To soften the landing of an air-driven piston on a steel stop, this pad has to absorb 0.04 J and then let the piston rest on the steel rim around it, at any piston force above about 80 N. It sits in a round seat in the stop's tip, 8 mm in diameter and 4.5 mm deep from the rim, with an undercut 8.6 mm across over the bottom 1.3 mm, and must stay there without glue yet be replaceable by hand. It works in greased compressed air at 5 to 60 °C; 8,000 are needed a year.

If the force rises evenly to 80 N, absorbing 0.04 J takes 1 mm of travel, since ½ × 80 × 1 = 0.04 J. The nose therefore stands 1 mm proud of the rim, and the whole pad is 5.5 mm long, so it gives by 18%.

Rubber changes shape but hardly volume, so it needs somewhere to go. A 6.4 mm nose in the 8 mm seat leaves that room, and the pad fills about 82% of the seat when pressed flush.

A foot 8.6 mm across and 1.2 mm thick snaps into the undercut. A 1.5 mm hole through the middle lets out the air that would otherwise be trapped behind the pad. I mould it in nitrile of 80 Shore A, which stands grease, with the mould parting at the foot's ledge. The energy figure needs a drop test.

CAD program (build123d, mm):

```python
"""Cushion pad."""

import math
from build123d import *

PAD_D = 6.4
PAD_T = 5.5
PAD_EDGE = 0.5
PAD_FOOT_D, PAD_FOOT_T = 8.6, 1.2  # snaps into the seat's undercut
PAD_VENT_D = 1.5  # no air is trapped behind the pad


def pad_section():
    """Half the pad's section; its nose is on z = 0."""
    vent, r, foot, ledge = PAD_VENT_D / 2, PAD_D / 2, PAD_FOOT_D / 2, PAD_T - PAD_FOOT_T
    with BuildSketch() as section:
        Polygon((vent, 0), (r, 0), (r, ledge), (foot, ledge), (foot, PAD_T - PAD_EDGE), (foot - PAD_EDGE, PAD_T), (vent, PAD_T), align=None)
        fillet([v for v in section.vertices() if math.isclose(v.X, r)], PAD_EDGE)
    return section.sketch


with BuildPart() as pad:
    revolve(Plane.XZ * pad_section(), Axis.Z)

result = pad.part
```
